- Seals the lid of a ground robot's hull to IP65 against rain and hosing.
- Datum: the hull's middle, x across and y along.
- Seat: a flat flange 32 mm wide round a cross-shaped opening. Its outer edge runs at x ±508 where y is within ±180, and at x ±250 out to y ±595.
- Lid: flat plate 6 mm thick, stiffened by a 40 mm square tube welded across it above each end of the flange, where 464 mm lie between screws. It is held 1.6 mm above the flange by a washer of 16 mm outside diameter at each M8 screw.
- Screws, mirrored into all four quarters: (232, 520), (232, 350), (232, 165), (385, 162) and (491, 80).
- The washers must not fall into the hull while the lid is off.
- The lid comes off for service; 25 a year.

Hosing finds joints first, so the gasket is one closed ring with no corner splices. Cutting it whole wastes the sheet's middle, which is acceptable for 25 a year, and a laser needs no cutting die.

Closed-cell EPDM foam takes up the unevenness of a welded flange at low pressure. It is 2.5 mm thick. The washers stop the lid at 1.6 mm, so at the screws the foam is squeezed by 36%, however hard they are tightened.

The 20 holes are 15.5 mm across, half a millimetre less than the washers. The foam therefore grips them and they stay put when the lid is lifted. The outer edge stands 2 mm inside the flange's, which leaves a 30 mm wide strip.

The gasket doesn't seal the screws. Their threads run right through the flange, so water that creeps under a head passes the washer and follows the thread into the hull. With plain screws the lid misses IP65 at all 20 of them, so each has an M8 bonded seal, 8.7x14x1, under its head. The seal takes up 1 mm of the screw's length: below seal, lid and washer, an M8x16 screw still has 7.4 mm of thread in the 8 mm thick flange.

The part in FreeCAD (millimetres):

```python
"""Lid gasket."""

import FreeCAD as App
import Part
from FreeCAD import Vector

WASHER = {6: (6.4, 12, 1.6), 8: (8.4, 16, 1.6)}  # ISO 7089; they lie in the gaskets and limit their squeeze
WASHER_GRIP = 0.5  # the foam keeps them from dropping out
GASKET_T = 2.5
BAY_X = 500
BAY_Y = 180
TUB_X = 250
TUB_Y = 595
RIM_W = 32
LID_SCREWS = [(232, 520), (232, 350), (232, 165), (385, 162), (491, 80)]  # one quarter
SIDE_T = 8


def fours(points):
    return [(sx * x, sy * y) for x, y in points for sy in (1, -1) for sx in (1, -1)]


def whole(half):
    """A symmetric outline from its right half."""
    points = [p for p in half if p[0]]
    return points + [(-x, y) for x, y in reversed(points)]


def plate(points, r):
    """A plate as thick as the gasket, with corners of radius r."""
    corners = [Vector(x, y, 0) for x, y in points]
    face = Part.Face(Part.makePolygon(corners + corners[:1]))
    solid = face.extrude(Vector(0, 0, GASKET_T))
    upright = [e for e in solid.Edges if e.BoundBox.ZLength > GASKET_T / 2]
    return solid.makeFillet(r, upright)


def holes(d, points):
    return [Part.makeCylinder(d / 2, GASKET_T, Vector(x, y, 0)) for x, y in points]


def hull_plan(inset):
    x, y, arm_x, arm_y = BAY_X + SIDE_T - inset, BAY_Y - inset, TUB_X - inset, TUB_Y - inset
    return whole([(arm_x, -arm_y), (arm_x, -y), (x, -y), (x, y), (arm_x, y), (arm_x, arm_y)])


p = plate(hull_plan(2), 2)
p = p.cut(plate(hull_plan(RIM_W), 10))
p = p.cut(holes(WASHER[8][1] - WASHER_GRIP, fours(LID_SCREWS)))

result = p
Part.show(result)
```
